This pin passes the lifting load of a dry transformer from a clamp channel into an upright tie plate. Distances are from the plate's face toward the clamp.

- The plate is 6.35 mm thick and has a 24 mm hole for the pin. An insulating board lies flat against its back, so nothing may stand out there.
- The clamp's web lies against the plate's face, is 7.94 mm thick and has a 30 mm hole. The clamp is slid onto the pin after the plate is in place.
- Load: 11 kN across the pin, from web to plate, steady and in lifting.
- Before the upper clamp is fitted, a coil is lowered past the pin, 16.6 mm from the plate's face.
- The pin stays in the plate for the life of the unit, in a dry room.
- Quantity: 1,800 a year.

A short stepped pin does this, turned from S235 bar so that it welds readily to the plate.

The bearing end is 28.575 across, which leaves 1.4 of play in the web's hole for sliding the clamp on. It is 9 long with a 1 mm chamfer, so the full diameter covers the whole 7.94 web: 11,000 / (28.575 x 7.94) = 48 MPa. It still clears the passing coil by 7.6.

The spigot is 23.7 across and 6.35 long, right through the plate. The shoulder above it seats on the plate's face and holds the pin square. A 3 mm bevel round the spigot's end makes room for a weld from behind, which is then dressed flush for the board. With the bevel filled, the spigot bears on the plate with 11,000 / (23.7 x 6.35) = 73 MPa.

The pin is painted with its plate but stays bare where it bears in the web.

The part in build123d (millimetres):

```python
"""Tie pin."""

from build123d import *

INCH = 25.4
PLATE = INCH / 4
BELOW = (Align.CENTER, Align.CENTER, Align.MAX)
ABOVE = (Align.CENTER, Align.CENTER, Align.MIN)
PIN_D = 1.125 * INCH
PIN_SPIGOT = 23.7
PIN_BEVEL = 3
PIN_L, EDGE_BREAK = 9, 1  # the pin bears over the whole web, and still clears the coil that is lowered past it

with BuildPart() as pin:
    Cylinder(PIN_D / 2, PIN_L, align=ABOVE)
    chamfer(pin.edges().sort_by(Axis.Z)[-1], EDGE_BREAK)
    Cylinder(PIN_SPIGOT / 2, PLATE, align=BELOW)
    chamfer(pin.edges().sort_by(Axis.Z)[0], PIN_BEVEL)

result = pin.part
```
